- Fixed pivot on which a robot's levelling triangle swings, in line with the elbow.
- Datum: seat in the arm, a bore of Ø46, 7 mm deep, with four M6 screws on Ø24 from behind, their heads under the elbow reducer.
- Carries two 32005 taper roller bearings (25 x 47 x 15), 18 mm apart; the outer one ends 85 mm from the seat.
- A lip seal for a Ø32 shaft runs just inboard of the inner bearing.
- An end plate with one M6 screw draws the bearings' inner rings together.
- Worst load, a hit on a stop: the levelling rod pushes with 10 kN, 104 mm from the seat, and the stop with 13 kN, 2 mm from it, their directions about 50° apart. In service about 1 kN.
- Greased and sealed; dusty hall. 200 a year.

This is a cantilever with ground seats, so it is turned from 42CrMo4, and the journal and seal land are ground.

The bearings fix the far end: a Ø25 journal from 37 mm to 84 mm. It stops 1 mm short of the outer bearing's end face, so the end plate pulls on the bearings and not on the stub. The shoulder at 37 mm takes the inner ring. Before it lies an 11 mm land of Ø32 for the seal, with a taper that opens the lip. The shank behind is Ø36, and a cone leads it into the Ø46 foot.

In a stop hit the two forces partly cancel at the journal's root, leaving about 520 N m, or 520,000 / 1,534 = 340 MPa. Tempered steel takes that. The weak point is the seat: about 1 kN m there would put some 15 kN on the farthest of four M6, and one of class 8.8 is good for 11.6 kN. So the stub has six M6 threads on the same Ø24, for screws of class 12.9, which leaves about 10 kN on the farthest, against 19.5 kN. The arm's designer is asked for six evenly spaced holes there in place of the four: Ø6.6, with counterbores of Ø11, which leave 1 mm of metal between them. These screws are still checked after any hit, and for that the triangle comes off first, as its hub covers the bolts of the elbow reducer, and then the forearm with its reducer.

The part in FreeCAD (millimetres):

```python
"""Stub."""

import math

import FreeCAD as App
import Part
from FreeCAD import Vector


def sin(angle):
    return math.sin(math.radians(angle))


def cos(angle):
    return math.cos(math.radians(angle))


def tan(angle):
    return math.tan(math.radians(angle))


def polar(radius, angle):
    return radius * cos(angle), radius * sin(angle)


def circle_of(d, count, first=0):
    return [polar(d / 2, first + 360 * k / count) for k in range(count)]


PITCH = {3: 0.5, 4: 0.7, 5: 0.8, 6: 1, 8: 1.25, 10: 1.5, 12: 1.75, 14: 2}
DRILL_POINT = 140
WIDE_PLAY = 0.12
LEAD = 0.5  # lead-in chamfer
DRAW_GAP = 1  # a pin or stub is this much shorter than what its screws clamp
OUTPUT_Y = -84  # the elbow reducer's output face, across the robot from its middle
SPIGOT = 6  # how far an output flange sits in its link
TRIANGLE_Y, PLATE = -163, 20  # the triangle's face toward the arm, from the same middle; the triangle's thickness
STUB_FOOT = (46, 8)
STUB_D = 36
STUB_SEAT = 20
STUB_BOLTS = 24  # circle of the six M6 in its foot, of class 12.9
STUB_LAND = 11
JOURNAL_D = 25
TAPER_WIDTH = 15
SLEEVE_D = 32
PIVOT_SPACE = 18


def turn(corners):
    """Revolves corners (radius, height) about the z axis."""
    points = [Vector(r, 0, z) for r, z in corners]
    face = Part.Face(Part.makePolygon(points + points[:1]))
    return face.revolve(Vector(0, 0, 0), Vector(0, 0, 1), 360)


def tapped_hole(d, depth):
    """A blind tapped hole, down from the origin. It is drawn at its major diameter."""
    core = d - PITCH[d]  # the drill's diameter
    drilled = depth + 2 * PITCH[d]  # depth of the drill's full diameter
    return turn([(0, 0), (d / 2, 0), (d / 2, -depth), (core / 2, -depth),
                 (core / 2, -drilled), (0, -drilled - core / 2 / tan(DRILL_POINT / 2))])


SLEEVE_LEAD = (1.5, 4)
STUB_TIP = OUTPUT_Y + SPIGOT - TRIANGLE_Y + PLATE - STUB_SEAT  # the triangle's face away from the arm, level with the outer bearing's end, from the stub's foot
STUB_SHOULDER, STUB_LENGTH = STUB_TIP - 2 * TAPER_WIDTH - PIVOT_SPACE, STUB_TIP - DRAW_GAP
FOOT_R = STUB_FOOT[0] / 2 - WIDE_PLAY / 2
STUB_PROFILE = [(0, 0), (FOOT_R - LEAD, 0), (FOOT_R, LEAD), (FOOT_R, STUB_FOOT[1]), (STUB_D / 2, STUB_FOOT[1] + 5),
                (STUB_D / 2, STUB_SHOULDER - STUB_LAND - 1), (STUB_D / 2 - 1, STUB_SHOULDER - STUB_LAND),
                (SLEEVE_D / 2, STUB_SHOULDER - STUB_LAND), (SLEEVE_D / 2, STUB_SHOULDER - SLEEVE_LEAD[1]), (SLEEVE_D / 2 - SLEEVE_LEAD[0], STUB_SHOULDER),
                (JOURNAL_D / 2, STUB_SHOULDER), (JOURNAL_D / 2, STUB_LENGTH - LEAD), (JOURNAL_D / 2 - LEAD, STUB_LENGTH), (0, STUB_LENGTH)]

foot_hole = tapped_hole(6, 15).rotated(Vector(0, 0, 0), Vector(1, 0, 0), 180)
STUB_HOLES = [foot_hole.translated(Vector(x, y, 0)) for x, y in circle_of(STUB_BOLTS, 6)]
STUB_HOLES.append(tapped_hole(6, 14).translated(Vector(0, 0, STUB_LENGTH)))

stub = turn(STUB_PROFILE)
for hole in STUB_HOLES:
    stub = stub.cut(hole)

result = stub
Part.show(result)
```
